A servo turns a robot arm's base through a pair of equal gears. This is the gear on the servo.

- Mating gear: module 1.5, 32 teeth, 20 degrees, on an axis 48 mm away. It is 10 mm wide and begins 1 mm below the horn's face.
- Servo horn, the axial datum: 26 mm across, with eight M2.5 threads on a 22 mm circle and a central boss 8 mm across and 2 mm high. The servo's case lies 2 mm below the horn's face.
- A fixed deck lies 12 mm above the horn's face. A 6 mm pin hangs from it, with a collar 14 mm across and 2 mm deep, and carries a ball bearing of 6 x 13 x 5 mm. The bearing belongs in this gear, and takes the tooth force off the servo.
- Torque: 9 N m at peak, in both directions, with many starts.
- Play at the arm's tip matters.
- Damp air, light grease. 40 a year.

Equal gears at 48 mm fix module 1.5 and 32 teeth. At 9 N m the tangential tooth force is 9 / 0.024 = 375 N, and bending at the root about 375 / (10 x 1.5 x 0.36) = 69 MPa. C45 takes that with a wide margin, and also holds a pressed bearing ring well.

The blank is turned, drilled and hobbed. A 1 mm recess of 26.05 mm centres it on the horn. On the other face a 12.99 mm seat takes the bearing's outer ring as a press fit, because that ring turns under the load. An 11 mm bore clears the horn's boss and leaves a shoulder for the bearing.

Eight screws lie in 5 mm counterbores, 4 mm deep, so no head stands toward the deck. They leave 2 mm of wall round the bearing. The teeth are thinned by only 0.03 mm, to keep play small. With the mating gear thinned alike, 0.06 / 24 x 1040 = 2.6 mm is left at the arm's tip at full reach, about 1040 mm out, and the controller takes it up by closing in from one side. The top face stays 3 mm under the deck, 1 mm below the collar. Blackening helps it hold the grease.

CAD program (CadQuery, mm):

```python
"""Pinion. Its lower face is z = 0, 1 mm below the horn's face, and z points to the deck."""

import math
import cadquery as cq

EDGE = 0.3  # chamfer at the mouth of the bearing's seat
CLEAR = {2: 2.4, 2.5: 2.9, 3: 3.4, 4: 4.5, 5: 5.5, 6: 6.6, 8: 9}  # ISO 273
SINK = {2: 4.2, 2.5: 5, 3: 6}  # counterbores
BIG = dict(w=33.5, h=58.5, d=44, top=13.75, horn=26, boss=8, m=2.5, circle=22, rows=(-8, -40), side=12, bottom=(10, 8), socket=-30)
MODULE = 1.5
GEAR_TEETH = 32
GEAR_W = 10
BACKLASH = 0.03  # off each gear: 2.6 at full reach, which the controller takes up by closing in from one side
PINION_SINK = 4
PINION_RECESS = 1
PINION_SEAT = BIG["horn"] + 0.05
PINION_BORE = 11
PINION_BEARING = (6, 8.2, 13, 5)  # 686, static 440 N: it takes the tooth force, 400 N at peak, off the servo
PINION_FIT = 12.99  # the outer ring turns under the load and is pressed in


def circle(diameter, count, first=0):
    angles = [math.radians(first + 360 * k / count) for k in range(count)]
    return [(diameter / 2 * math.cos(a), diameter / 2 * math.sin(a)) for a in angles]


def horn_bolts(servo, face=1):
    return circle(servo["circle"], 8 if face > 0 else 4, 45)


def gear_face(module, teeth, backlash):
    """A 20 degree involute gear with a tooth on +x."""
    pitch, pressure = module * teeth / 2, math.radians(20)
    base, root, tip = pitch * math.cos(pressure), pitch - 1.25 * module, pitch + module
    step = 2 * math.pi / teeth

    def polar(radius, angle):
        return radius * math.cos(angle), radius * math.sin(angle)

    def flank(radius, side, turn):
        roll = math.acos(min(base / radius, 1))
        half = (math.pi * module / 2 - backlash) / 2 / pitch + math.tan(pressure) - pressure - math.tan(roll) + roll
        return polar(radius, turn + side * half)

    gear = cq.Workplane("XY").moveTo(*flank(root, -1, 0))
    for k in range(teeth):
        turn = k * step
        gear = (
            gear.lineTo(*flank(base, -1, turn))
            .threePointArc(flank(pitch, -1, turn), flank(tip, -1, turn))
            .threePointArc(polar(tip, turn), flank(tip, 1, turn))
            .threePointArc(flank(pitch, 1, turn), flank(base, 1, turn))
            .lineTo(*flank(root, 1, turn))
            .threePointArc(polar(root, turn + step / 2), flank(root, -1, turn + step))
        )
    return gear.close()


def make_pinion():
    return (
        gear_face(MODULE, GEAR_TEETH, BACKLASH)
        .extrude(GEAR_W)
        .faces(">Z")
        .workplane(origin=(0, 0, 0))
        .hole(PINION_BORE)
        .faces("<Z")
        .workplane(origin=(0, 0, 0))
        .hole(PINION_SEAT, PINION_RECESS)  # centres on the servo's horn
        .faces(">Z")
        .workplane(origin=(0, 0, 0))
        .hole(PINION_FIT, PINION_BEARING[3])
        .edges(cq.selectors.NearestToPointSelector((0, 0, GEAR_W)))
        .chamfer(EDGE)
        .faces(">Z")
        .workplane(origin=(0, 0, 0))
        .pushPoints(horn_bolts(BIG))
        .cboreHole(CLEAR[2.5], SINK[2.5], PINION_SINK)
    )


result = make_pinion()
```
